At each end of a robot's elbow shaft, a tapered roller bearing with a 40 mm bore has to be held in its adjustment. Measured from the outer face of its inner ring, which runs from 40 to 54 mm across, the shaft's end lies 1 mm deeper and is packed level with 28 × 40 mm shims; it has an M12 thread in its middle. A cover leaves a space 60 mm across and 13 mm high above the ring. The screw in that thread clamps with about 30 kN, the bearing pushes out with some 2 kN, and two ends per robot make 200 a year.

What is wanted is a stiff disc that rests on the shims and the inner ring at once. It is turned from C45 bar in one short operation.

The diameter is 52 mm. That covers 6 mm of the ring's face all round, stays off the rollers and leaves 4 mm to the cover. The thickness is 10 mm, so that a countersunk M12 head lies flush and 3 mm stays free under the cover.

The countersink is 26.9 mm across at its rim, just inside the shims' 28 mm bore. The screw's force therefore passes almost straight into the shims: 30 kN over a 28 mm circle, 10 mm deep, shears the steel with only 34 MPa. The disc stays flat, and the shims alone set the bearing's preload.

The part in build123d (millimetres):

```python
"""Elbow retainer."""

import math
from build123d import *

CLEAR = {3: 3.4, 4: 4.5, 5: 5.5, 6: 6.6, 8: 9, 10: 11, 12: 13.5, 16: 17.5, 20: 22}


def outline(*points):
    """A face, drawn anticlockwise. (x, y) is a corner, (x, y, r) a rounded one, (x, y, -c) a chamfered one; With any fourth value, the outline wraps round a circle of radius r about (x, y)."""
    spots = [Vector(p[0], p[1]) for p in points]
    wraps = [p[2] if len(p) > 3 else 0 for p in points]
    headings = []
    for k, a in enumerate(spots):
        span = spots[(k + 1) % len(spots)] - a
        headings.append(math.atan2(span.Y, span.X) + math.asin((wraps[k] - wraps[(k + 1) % len(spots)]) / span.length))
    ends, edges = [], []
    for k, p in enumerate(points):
        before, after = (Vector(math.cos(h), math.sin(h)) for h in (headings[k - 1], headings[k]))
        size = p[2] if len(p) > 2 else 0
        if wraps[k]:
            a, b = (spots[k] + Vector(way.Y, -way.X) * size for way in (before, after))
        else:
            back = size * math.tan(math.radians(before.get_angle(after)) / 2) if size > 0 else -size
            a, b = spots[k] - before * back, spots[k] + after * back
        ends.append((a, b, before, size))
    for k, (a, b, before, size) in enumerate(ends):
        if size:
            edges.append(Edge.make_tangent_arc(a, before, b) if size > 0 else Edge.make_line(a, b))
        if (ends[(k + 1) % len(ends)][0] - b).length > 1e-6:
            edges.append(Edge.make_line(b, ends[(k + 1) % len(ends)][0]))
    return Face(Wire(edges))


def turned(*points):
    """Feature: a profile of (radius, z) revolved about Z."""
    revolve(Plane.XZ * outline(*points), Axis.Z)


diameter = 52
thickness = 10
screw = 12

r, rim = CLEAR[screw] / 2, 1.12 * screw
with BuildPart() as washer:
    turned((r, 0), (diameter / 2, 0, -0.5), (diameter / 2, thickness, -0.5), (rim, thickness), (r, thickness - rim + r))

result = washer.part
```
